In a hinge that folds both ways, this part ties a knuckle at the front of one panel's edge to a knuckle at the back of the next panel's. With the panels in line, the knuckles' axes are 20 mm apart across the thickness, in the middle of a 6 mm gap; each knuckle is 11 mm long, 5 mm across and bored 2.6 for a 2.5 mm pin. The pins must turn in the knuckles and not in this part. A 1.2 mm plate on each panel edge leaves 3.6 mm between them, and a second, crossing link begins 13.5 mm below this one's centre. A screw with a 6 mm head sits behind that centre and must be driven with the link already in place. Nobody pulling, the gap may not open beyond 8 mm; a hard pull puts an estimated 170 N on the link. Yearly need: 360,000.

Slack is the main problem, because the link lies square to the pull that opens the gap. With eyes 20 mm apart, 0.1 mm of play would let the gap grow by √(20.1² − 20²) = 2.0 mm, just to the limit. Eyes 19.92 mm apart cut that to 0.9 mm.

It is stamped from 1.2 mm S235 strip and blackened. The plate is 21 mm high, with a fork at each end: 11.6 mm inside for the 11 mm knuckle, between prongs 4.7 mm wide. Each prong cranks 45 degrees and curls back round a 2.5 mm bore, which puts the pins in the plate's middle plane. The plate then lies midway between the two panel plates, 1.2 mm from each.

At 170 N the two curls see 170 × 1.85 / 2.26 = 139 MPa in bending and 15 in tension, under the yield of 235. A 7 mm window in the middle lets a driver reach the screw.

The part in FreeCAD (millimetres):

```python
"""Link. A fork at each end, and a window over the screw; the pins lie in the plate's middle plane."""

from math import copysign, cos, radians, sin
import FreeCAD as App
import Part
from FreeCAD import Vector

LINK_H = 21
PIN_SPAN = 20  # between the front and the back axis
STRIP_T, BEND_R, CORNER_R = 1.2, 1.2, 0.6
LINK_W = 11
WINDOW_D = 7
TONGUE_W, END_PLAY = 11, 0.3  # the leaf's eye, between the link's two
FORK_GAP = TONGUE_W + 2 * END_PLAY
PRONG_W = (LINK_H - FORK_GAP) / 2
PIN_D, PIN_PLAY = 2.5, 0.1  # the pin is fast in the link and turns in the leaf
LINK_SPAN = PIN_SPAN - 0.8 * PIN_PLAY  # short links take up the play, so that panels in line don't gape
LINK_EYE = (-45, STRIP_T / 2, LINK_SPAN / 2, PIN_D / 2)
CURL = 290  # degrees


def neck(crank, height, reach, radius):
    """Where a knuckle's crank starts."""
    a, bend, eye = radians(crank), copysign(BEND_R + STRIP_T / 2, crank), radius + STRIP_T / 2
    straight = (height - STRIP_T / 2 - eye * cos(a) - bend * (1 - cos(a))) / sin(a)
    return reach - (bend - eye) * sin(a) - straight * cos(a)


def on_arc(centre, radius, heading):
    """The point of an arc where the strip runs at the given heading."""
    a = radians(heading)
    return centre + Vector(radius * sin(a), 0, -radius * cos(a))


def arc(centre, radius, start, end):
    """The arc between two headings."""
    points = [on_arc(centre, radius, heading) for heading in (start, (start + end) / 2, end)]
    return Part.Arc(*points).toShape()


def knuckle(width, crank, height, reach, radius):
    """The end of a tongue that points along x, cranked and then curled round the pin."""
    bend = copysign(BEND_R + STRIP_T / 2, crank)
    lower, upper = bend + STRIP_T / 2, bend - STRIP_T / 2
    outer = radius + STRIP_T
    elbow = Vector(neck(crank, height, reach, radius), -width / 2, STRIP_T / 2 + bend)
    pin = Vector(reach, -width / 2, height)
    end = crank + CURL
    outline = Part.Wire([
        arc(elbow, lower, 0, crank),
        Part.LineSegment(on_arc(elbow, lower, crank), on_arc(pin, outer, crank)).toShape(),
        arc(pin, outer, crank, end),
        Part.LineSegment(on_arc(pin, outer, end), on_arc(pin, radius, end)).toShape(),
        arc(pin, radius, end, crank),
        Part.LineSegment(on_arc(pin, radius, crank), on_arc(elbow, upper, crank)).toShape(),
        arc(elbow, upper, crank, 0),
        Part.LineSegment(on_arc(elbow, upper, 0), on_arc(elbow, lower, 0)).toShape(),
    ])
    return Part.Face(outline).extrude(Vector(0, width, 0))


eye, start = knuckle(PRONG_W, *LINK_EYE), neck(*LINK_EYE)
link = Part.makeBox(2 * start, LINK_H, STRIP_T, Vector(-start, -LINK_H / 2, 0))
link = link.cut(Part.makeCylinder(WINDOW_D / 2, STRIP_T + 2, Vector(0, 0, -1)))
for x in (-LINK_W, LINK_W):
    fork = Part.makeBox(LINK_W, FORK_GAP, STRIP_T, Vector(x - LINK_W / 2, -FORK_GAP / 2, 0))
    uprights = [e for e in fork.Edges if e.BoundBox.ZLength > STRIP_T / 2]
    link = link.cut(fork.makeFillet(CORNER_R, uprights))

prongs = []
for y in (-(LINK_H - PRONG_W) / 2, (LINK_H - PRONG_W) / 2):
    prong = eye.translated(Vector(0, y, 0))
    prongs += [prong, prong.rotated(Vector(0, 0, 0), Vector(0, 0, 1), 180)]

result = link.multiFuse(prongs).removeSplitter()
Part.show(result)
```
